Half of a small robot's gearbox housing: the half that bolts against the chassis wall and carries the wheel side of the output shaft. Datum: output axis, z = 0 on the wall, positive into the gearbox; x toward the motor.

- Wall: 1.5 mm thick, reaching to x = 28, with holes of 8.4 mm on the axis, 5 mm at x = 11.25, and 3.4 mm for M3 screws at (-9, ±8.75).
- Output shaft: 5.4 mm, turning at up to 200 rpm. It presses with 15 N, plus 17 N at stall.
- Fixed idler pin: 2 mm, at x = 11.25, starting at z = -1.3.
- Gears: 16 mm in diameter on the axis from z = 1.65, with a 6.6 mm thrust ring from z = 1.35; 18.7 mm at x = 11.25 from z = 6.2.
- Other half: meets at z = 7.2, with 1.8 x 2 mm pegs at (19.3, ±8.5) and 2.2 mm tapping screws at (26, ±5.6), put in from the wall side; heads 4.2 x 1.8 mm.
- Motor axis at x = 20.75.
- Greased, indoors; 12,000 a year.

At 12,000 a year a moulded ABS shell is the natural choice, with walls of 1.2 mm and half a degree of draft from the joint face.

The shaft runs directly in the plastic. A 7.8 mm boss stands 1.4 mm out into the wall's hole, which makes the 5.5 mm bearing 2.6 mm long without taking gear room. At stall it sees 32 N over 5.4 x 2.6 mm, or 2.3 MPa.

The idler pin gets the same treatment. A 4 mm knob reaches through the 5 mm hole and gives the pin a press seat of 1.98 mm, 2.2 mm deep below its chamfer.

The case screws lie behind the chassis wall, so their heads must not stand out. They sink 5.7 mm into 4.5 mm bores, leaving 1.5 mm of plastic to clamp.

The outline is 22.6 mm wide, square at the nose and round about the motor axis. Inside, the 18.7 mm gear has about 0.7 mm to the side walls. The two mounting bosses fill the nose corners, where no gear reaches.

The part in CadQuery (millimetres):

```python
"""Outer case."""

from math import atan2, cos, degrees, hypot, radians, sin, tan
import cadquery as cq

SIDES = (-1, 1)
UP, DOWN = (0, 0, 1), (0, 0, -1)
LEAD_IN = 0.3
M3_CLOSE = 3.2
BOX_HALF, BOX_NOSE, BOX_T, BOX_SPLIT, BOX_WALL = 11.3, 11.6, 14.3, 7.2, 1.2
DRAFT, CORE_DRAFT = 0.5, 0.7
MOUNT_X, MOUNT_Y = -9, 8.75
NOSE_R = BOX_HALF - MOUNT_Y
JOURNAL_BORE, JOURNAL_BOSS, JOURNAL_H = 5.5, 7.8, 1.4
KNOB_D, KNOB_H = 4, 2.2
PIN_PRESS_BORE = 1.98
IDLER_PIN_Z = -1.3
PEG_X = 19.3
PEG_Y = 8.5
PEG_D = 1.8
PEG_BOSS = 3.8
CASE_SCREW_X, CASE_SCREW_Y, CASE_SCREW_SEAT = 26, 5.6, 5.7
CASE_HEAD_BORE = 4.5
CASE_SCREW_CLEAR = 2.4
MODULE = 0.5
MOTOR_TEETH = 8
FIRST_TEETH = 30
SMALL_TEETH = 9
BIG_TEETH = 36
IDLER_X = MODULE * (SMALL_TEETH + BIG_TEETH) / 2
MOTOR_X = IDLER_X + MODULE * (MOTOR_TEETH + FIRST_TEETH) / 2


def box_plan(inset=0):
    """The gearbox's outline: square at the nose, round about the motor."""
    nose, half, r = BOX_NOSE - inset, BOX_HALF - inset, NOSE_R - inset
    k = r * (1 - cos(radians(45)))
    outline = (
        cq.Workplane("XY")
        .moveTo(MOTOR_X, -half)
        .threePointArc((MOTOR_X + half, 0), (MOTOR_X, half))
        .lineTo(r - nose, half)
        .threePointArc((k - nose, half - k), (-nose, half - r))
        .lineTo(-nose, r - half)
        .threePointArc((k - nose, k - half), (r - nose, -half))
        .close()
    )
    return cq.Sketch().face(outline.val())


def gear_room(screw_boss):
    """The room for the gears, between the bosses of screws and pegs."""
    room = box_plan(BOX_WALL)
    mount_boss = cq.Workplane("XY").rect(2 * NOSE_R, 2 * NOSE_R).offset2D(NOSE_R).val()
    reach = hypot(CASE_SCREW_X - MOTOR_X, CASE_SCREW_Y)
    for s in SIDES:
        angle = s * atan2(CASE_SCREW_Y, CASE_SCREW_X - MOTOR_X)
        rim = (MOTOR_X + BOX_HALF * cos(angle), BOX_HALF * sin(angle))
        room = (
            room.reset()
            .push([(MOUNT_X - NOSE_R, s * (MOUNT_Y + NOSE_R))])
            .face(mount_boss, mode="s")
            .reset()
            .push([(PEG_X, s * BOX_HALF)])
            .slot(2 * (BOX_HALF - PEG_Y), PEG_BOSS, 90, mode="s")
            .reset()
            .push([rim])
            .slot(2 * (BOX_HALF - reach), screw_boss, degrees(angle), mode="s")
            .reset()
        )
    return room


def cored_hole(d, depth, direction):
    """A moulded hole that is d wide at its far end and opens toward its mouth."""
    mouth = d / 2 + depth * tan(radians(CORE_DRAFT))
    return cq.Solid.makeCone(mouth, d / 2, depth, cq.Vector(0, 0, 0), cq.Vector(*direction))


def lead_in(d, direction):
    """A chamfer at the mouth of a hole, which runs on UP or DOWN."""
    return cq.Solid.makeCone(
        d / 2 + LEAD_IN, d / 2 - LEAD_IN, 2 * LEAD_IN, cq.Vector(0, 0, 0), cq.Vector(*direction)
    )


def pair(tool, x, y, z):
    return (
        cq.Workplane("XY")
        .pushPoints([(x, -y, z), (x, y, z)])
        .eachpoint(lambda loc: tool.moved(loc), True)
    )


split = cq.Workplane("XY", origin=(0, 0, BOX_SPLIT))
case = split.placeSketch(box_plan()).extrude(-BOX_SPLIT, taper=DRAFT)
room = (
    cq.Workplane("XY", origin=(0, 0, BOX_SPLIT))
    .placeSketch(gear_room(CASE_HEAD_BORE + 2))
    .extrude(BOX_WALL - BOX_SPLIT, taper=DRAFT)
)
knob = cq.Solid.makeCone(
    KNOB_D / 2 - 0.15, KNOB_D / 2, KNOB_H, cq.Vector(IDLER_X, 0, -KNOB_H), cq.Vector(*UP)
)
case = (
    case.cut(room)
    .union(cq.Workplane("XY").circle(JOURNAL_BOSS / 2).extrude(-JOURNAL_H))
    .cut(cq.Workplane("XY").circle(JOURNAL_BORE / 2).extrude(BOX_SPLIT, both=True))
    .union(cq.Workplane(obj=knob))
    .cut(
        cq.Workplane("XY", origin=(IDLER_X, 0, IDLER_PIN_Z))
        .circle(PIN_PRESS_BORE / 2)
        .extrude(BOX_SPLIT)
    )
    .cut(cq.Workplane(obj=lead_in(PIN_PRESS_BORE, DOWN).translate(cq.Vector(IDLER_X, 0, BOX_WALL))))
    .cut(pair(cored_hole(M3_CLOSE, BOX_SPLIT, DOWN), MOUNT_X, MOUNT_Y, BOX_SPLIT))
    .cut(pair(lead_in(M3_CLOSE, UP), MOUNT_X, MOUNT_Y, 0))
    .cut(pair(cored_hole(PEG_D, BOX_SPLIT - BOX_WALL, DOWN), PEG_X, PEG_Y, BOX_SPLIT))
    .cut(pair(cored_hole(CASE_HEAD_BORE, CASE_SCREW_SEAT, UP), CASE_SCREW_X, CASE_SCREW_Y, 0))
    .cut(
        cq.Workplane("XY")
        .pushPoints([(CASE_SCREW_X, s * CASE_SCREW_Y) for s in SIDES])
        .circle(CASE_SCREW_CLEAR / 2)
        .extrude(BOX_T)
    )
)

result = case
```
